- Swings about the hip and carries a cradle that lifts a plastic leg.
- Datum: hip axis; s along the link, w forward, depth inward from the inner face.
- Hip pin: 14.8 mm, fixed in this part. The frame's face is at depth 9.
- Drive pin: 14.6 mm, turns at s 140, with a 20 mm disc behind.
- Cradle wall: 2.4 mm thick, outer face at depth 28.6. It has a 6 mm hole at (110, 9), a slot 6 × 7 at (170, −9) and 3.6 mm screw holes at (105, −10.5) and (170, 9).
- Cable tie: 2.5 mm wide, round link and cradle at s 110.
- Stop: a bracket edge at depth 17 to 24, in line with the hip. The link must rest on it 8.5° forward of that line.
- Loads: 32 N at the drive pin, 10.5 mm outward of the inner face; on a held leg 28 N at s 150, depth 49.
- 5 a year.

The cradle runs behind the frame and the link in front of it, so something has to bridge 28.6 mm. Printing lets me grow two posts, 20 × 30 mm, from a flat PLA bar 5 mm thick and 210 mm long, show face down.

The first post is also the stop. Its upper rear corner lies at s 100, w −15, and atan(15 / 100) is the 8.5° asked for.

Pegs of 5.8 mm on the posts place the cradle, and each post holds an insert for one screw. At the hip a 24 mm boss reaches to 0.4 mm from the frame and gives the pin 13.6 mm of glued length.

Holes of 15 mm run along the bar every 20 mm. They cut into the posts and leave 5 mm necks. A held leg twists the bar with 28 × 51.5 + 32 × 8 = 1.7 N m. If the strips beside a hole carried that alone, they would see about 20 MPa in shear, the highest stress here.

CAD program (FreeCAD, mm):

```python
"""Thigh link. The origin is on the hip axis, in the inner face; x is s, y is w, and z points outward, so depth is -z."""

import FreeCAD as App
import Part
from FreeCAD import Vector

LEAD_IN = 0.4  # chamfer on bores, pins and edges
SLIP = 0.2  # play of a pilot
END_PLAY = 0.4
M3_INSERT_D = 4
INSERT_HOLE_L = 8
PITCH = 20
FRAME_T = 8
STEM_T = 7
GEAR_T = 8
WASHER_T = 1
LINK_W, LINK_T, LINK_HOLE_D = 30, 5, 15  # thickness
THIGH_HOLES = 9
HIP_BOSS_D = 24
POST_AT, KNEE_POST_AT, POST_PEG_D, POST_PEG_W = 5.5 * PITCH, 8.5 * PITCH, 6, 9
POST_SCREWS = [(POST_AT - 5, -10.5), (KNEE_POST_AT, POST_PEG_W)]  # the first stands beside the tie
CRADLE_WALL = 2.4
FRAME_FACE = -100
FRAME_Y = FRAME_FACE + FRAME_T
GEAR_Y = FRAME_FACE - WASHER_T
LINK_Y = GEAR_Y - GEAR_T
CRADLE_GAP = 4.6  # the hip's play takes 1.6 of it
CRADLE_Y = FRAME_Y + STEM_T + CRADLE_GAP  # its outer face, which passes behind the bracket's stem
POST_L = CRADLE_Y - LINK_Y
HIP_BOSS_L = FRAME_FACE - LINK_Y - END_PLAY
POST_PEGS = [(POST_AT, POST_PEG_W), (KNEE_POST_AT, -POST_PEG_W)]


def level(part, z):
    """The edges of a part that lie flat at height z."""
    return [edge for edge in part.Edges if abs(edge.BoundBox.ZMin - z) + abs(edge.BoundBox.ZMax - z) < 1e-3]


length = THIGH_HOLES * PITCH
r = LINK_W / 2
outline = Part.Wire([
    Part.LineSegment(Vector(0, -r, 0), Vector(length, -r, 0)).toShape(),
    Part.Arc(Vector(length, -r, 0), Vector(length + r, 0, 0), Vector(length, r, 0)).toShape(),
    Part.LineSegment(Vector(length, r, 0), Vector(0, r, 0)).toShape(),
    Part.Arc(Vector(0, r, 0), Vector(-r, 0, 0), Vector(0, -r, 0)).toShape(),
])
link = Part.Face(outline).extrude(Vector(0, 0, LINK_T))

added = [Part.makeCylinder(HIP_BOSS_D / 2, HIP_BOSS_L, Vector(0, 0, -HIP_BOSS_L))]
for s in (POST_AT, KNEE_POST_AT):  # two posts carry the cradle past the frame; the first is the thigh's back stop
    added.append(Part.makeBox(PITCH, LINK_W, POST_L, Vector(s - PITCH / 2, -LINK_W / 2, -POST_L)))
for s, w in POST_PEGS:
    added.append(Part.makeCylinder((POST_PEG_D - SLIP) / 2, CRADLE_WALL, Vector(s, w, -POST_L - CRADLE_WALL)))
link = link.fuse(added).removeSplitter()

holes = []
for k in range(THIGH_HOLES + 1):
    holes.append(Part.makeCylinder(LINK_HOLE_D / 2, POST_L + LINK_T + 2, Vector(k * PITCH, 0, -POST_L - 1)))
for s, w in POST_SCREWS:
    holes.append(Part.makeCylinder(M3_INSERT_D / 2, INSERT_HOLE_L + 1, Vector(s, w, -POST_L)))
link = link.cut(holes).removeSplitter()

link = link.makeChamfer(LEAD_IN, level(link, LINK_T) + level(link, -POST_L - CRADLE_WALL))

result = link
Part.show(result)
```
